- Holds a boat's battery pack, 55 x 205 x 38 mm and 0.93 kg, at the top of a hollow keel. The angler lifts it out by a loop, often tilted.
- Datum: the middle of the pack's underside; x across, y forward. A foam pad, 1.4 mm thick when pressed, lies under the pack.
- Four posts for tapping screws of 2.9 mm: x ±36.5, y -87 and +95, tops 30.6 mm above the datum.
- The keel is 62 mm wide inside. Above the posts' tops the room is 85 mm wide.
- Pillars up to 11 mm across pass through at x ±38.3, y ±45; the next stand at y -135 and +149.
- Two straps, 20 mm wide, hold the pack even upside down.
- Also carries, ahead of the pack, a panel socket (body 16 x 8.4, screws 25 apart) and a fuse holder with one screw.
- 2,000 a year.

The pack has to hang between posts that stand higher than its underside, so the tray is a trough with a flange at its top. Injection moulded ABS, 2 mm thick, gives trough, flange and screw bosses in one piece.

The trough fits the pack with 0.4 mm at each side and stays inside the keel. Its ends have 1 mm of play at the floor and lean out by 5 degrees, because a tilted pack would wedge between upright ends. The flange is 82 mm wide and rests on the four posts.

At y ±45 I cut slots 24 to 25 mm wide through flange and trough sides, open outwards. They let the pillars pass, and the straps can be laid round the tray from outside before it goes in. Forward, the flange runs on to y 141 as a shelf, with a window for the socket and three small bosses for its screws and the fuse holder's.

CAD program (CadQuery, mm):

```python
"""Battery tray. Hangs in the centre keel; its origin is under the middle of the battery, on the tray's underside, 3.4 mm below the pack's."""

import math
import cadquery as cq

PORT, STARBOARD = -1, 1
SIDES = (PORT, STARBOARD)
DRAFT = 1
RIB_DRAFT = 0.6
M3_CLEAR = 3.4
SMALL_PILOT = 1.7
SMALL_BOSS = 5
WELL_SCREW_Y = (104, 194, 284, 388)
SHELF_Z = 132
BATTERY, BATTERY_Y, TRAY_Z = (55, 205, 38), 239, 98
TRAY_SCREW_X, TRAY_SCREW_Y, TRAY_FORE = 36.5, (152, 334), 380
STRAP_Y = WELL_SCREW_Y[1:3]
SOCKET_AT, SOCKET_HOLES, FUSE_AT, FUSE_EAR = (12, 354), 25, (-19, 359), 12


def tan(degrees):
    return math.tan(math.radians(degrees))


TRAY_SPOTS = [(side * TRAY_SCREW_X, y - BATTERY_Y) for side in SIDES for y in TRAY_SCREW_Y]
TRAY_WALL = 2
TRAY_RIM = 41
STRAP_WIDTH = 20
TRAY_END_PLAY = 1
TRAY_END_SLOPE = 5
TRAY_DEPTH = SHELF_Z - TRAY_Z
TRAY_BOSSES = [(SOCKET_AT[0] + side * SOCKET_HOLES / 2, SOCKET_AT[1] - BATTERY_Y) for side in SIDES] + [(FUSE_AT[0], FUSE_AT[1] + FUSE_EAR - BATTERY_Y)]

top = TRAY_DEPTH + TRAY_WALL


def tray_trough(skin):
    """Its ends lean out, so that the pack can tilt on its way without wedging."""
    grow = TRAY_WALL - skin
    sections = []
    for rise in (0, top):
        half = BATTERY[0] / 2 + 0.4 + rise * tan(DRAFT) + grow
        end = BATTERY[1] / 2 + TRAY_END_PLAY + rise * tan(TRAY_END_SLOPE) + grow
        section = cq.Sketch().rect(2 * half, 2 * end).vertices().fillet(1 + grow)
        sections.append(section.moved(cq.Location(cq.Vector(0, 0, rise))))
    return cq.Workplane("XY", origin=(0, 0, skin)).placeSketch(*sections).loft(ruled=True)


def strap_slot(side, y, bottom=-1):
    """Open to the sides, so that each strap is laid round the tray on the bench; they also pass the hull's pillars."""
    inner, outer = BATTERY[0] / 2, 50
    length, width = outer - inner, STRAP_WIDTH + 4
    low, high = 2 * bottom * tan(DRAFT), 2 * (top + 1) * tan(DRAFT)
    return (
        cq.Workplane("XY", origin=(side * (inner + outer) / 2, y - BATTERY_Y, bottom))
        .rect(length + low, width + low)
        .workplane(offset=top + 1 - bottom)
        .rect(length + high, width + high)
        .loft(ruled=True)
    )


rim_aft, rim_fore = -BATTERY[1] / 2 - 9, TRAY_FORE - BATTERY_Y
rim = (
    cq.Workplane("XY", origin=(0, (rim_aft + rim_fore) / 2, TRAY_DEPTH))
    .rect(2 * TRAY_RIM, rim_fore - rim_aft)
    .extrude(TRAY_WALL)
    .edges("|Z")
    .fillet(4)
)
tray = tray_trough(0).union(rim)

for x, y in TRAY_BOSSES:
    boss = cq.Solid.makeCone(SMALL_BOSS / 2, SMALL_BOSS / 2 + 5 * tan(RIB_DRAFT), 5, cq.Vector(x, y, TRAY_DEPTH - 4), cq.Vector(0, 0, 1))
    tray = tray.union(cq.Workplane(obj=boss))

tray = tray.cut(tray_trough(TRAY_WALL))
for side in SIDES:
    for y in STRAP_Y:
        tray = tray.cut(strap_slot(side, y))

result = (
    tray.copyWorkplane(cq.Workplane("XY", origin=(0, 0, top)))
    .pushPoints(TRAY_SPOTS)
    .hole(M3_CLEAR)
    .pushPoints(TRAY_BOSSES)
    .hole(SMALL_PILOT)
    .moveTo(SOCKET_AT[0], SOCKET_AT[1] - BATTERY_Y)
    .rect(2 * 8.3, 2 * 4.5)
    .cutThruAll()
)
```
